Two M3 x 25 screws draw a loose jaw against a tube, and so hold a gauge's electronics on its cell. Please design the jaw.

Set the origin on the tube's axis, at the clamp's face toward the circuit board. The tube is 17 mm across and enters from the far side. The fixed half of the clamp ends 0.35 mm beyond the axis. Its threads are at ±12.5 mm across, 3.25 mm behind the face, and the screws need at least 6 mm in them. Wave washers, 0.5 mm when flat, lie round the screws between the halves, which must never touch.

The screws' heads, 2.4 mm high, have to dip into guide wells that end 20 mm from the axis. Other screws, with 4.8 mm heads, are driven past the jaw at ±18.5 mm.

Each screw pulls 500 N. The user slackens them by 1.5 turns now and then. Indoor use; 3,000 a year.

The jaw is a short beam, pulled at both ends and pressed in the middle. A piece of 6061-T6 flat bar, milled and drilled, is enough, with nickel plating against wear.

It starts 0.35 mm from the axis, so a gap of 0.7 mm faces the other half. That is 0.2 mm more than the flattened washers, so the screws really squeeze the tube.

The height is 18 mm. It puts the screws' heads 0.75 mm into their wells, and leaves 25 − 18.7 = 6.3 mm in the threads. The length is 31 mm, which clears the passing screw heads by 0.6 mm.

Under the 17 mm seat 9.85 mm of metal remains, 6.5 mm thick. Taken as a central point load, the bending stress is 500 × 12.5 × 6 / (6.5 × 9.85²) = 59 MPa, which is low for this alloy. The holes are 3.4 mm for free movement, and a 0.8 mm lead-in guides the tube.

The part in OpenSCAD (millimetres):

```openscad
// Clamp jaw.

$fn = 96;

SOCKET_D = 17;
SOCKET_LEAD = 0.8;
CLAMP_L = 31;
CLAMP_H = 18;
CLAMP_T = 6.5;
CLAMP_GAP = 0.7;
CLAMP_PITCH = 25;
M3_CLEAR = 3.4;
SIDES = [-1, 1];
eps = 0.01;

module socket() {
    translate([0, 0, -CLAMP_T - eps]) {
        cylinder(d = SOCKET_D, h = CLAMP_T + 2 * eps);
        cylinder(r1 = SOCKET_D / 2 + SOCKET_LEAD + eps, r2 = SOCKET_D / 2, h = SOCKET_LEAD + eps);
    }
}

module clamp_holes() {
    for (side = SIDES)
        translate([side * CLAMP_PITCH / 2, CLAMP_GAP / 2 - eps, -CLAMP_T / 2])
            rotate([-90, 0, 0])
                cylinder(d = M3_CLEAR, h = CLAMP_H + 2 * eps);
}

module half() {
    difference() {
        translate([-CLAMP_L / 2, CLAMP_GAP / 2, -CLAMP_T])
            cube([CLAMP_L, CLAMP_H, CLAMP_T]);
        socket();
        clamp_holes();
    }
}

half();
```
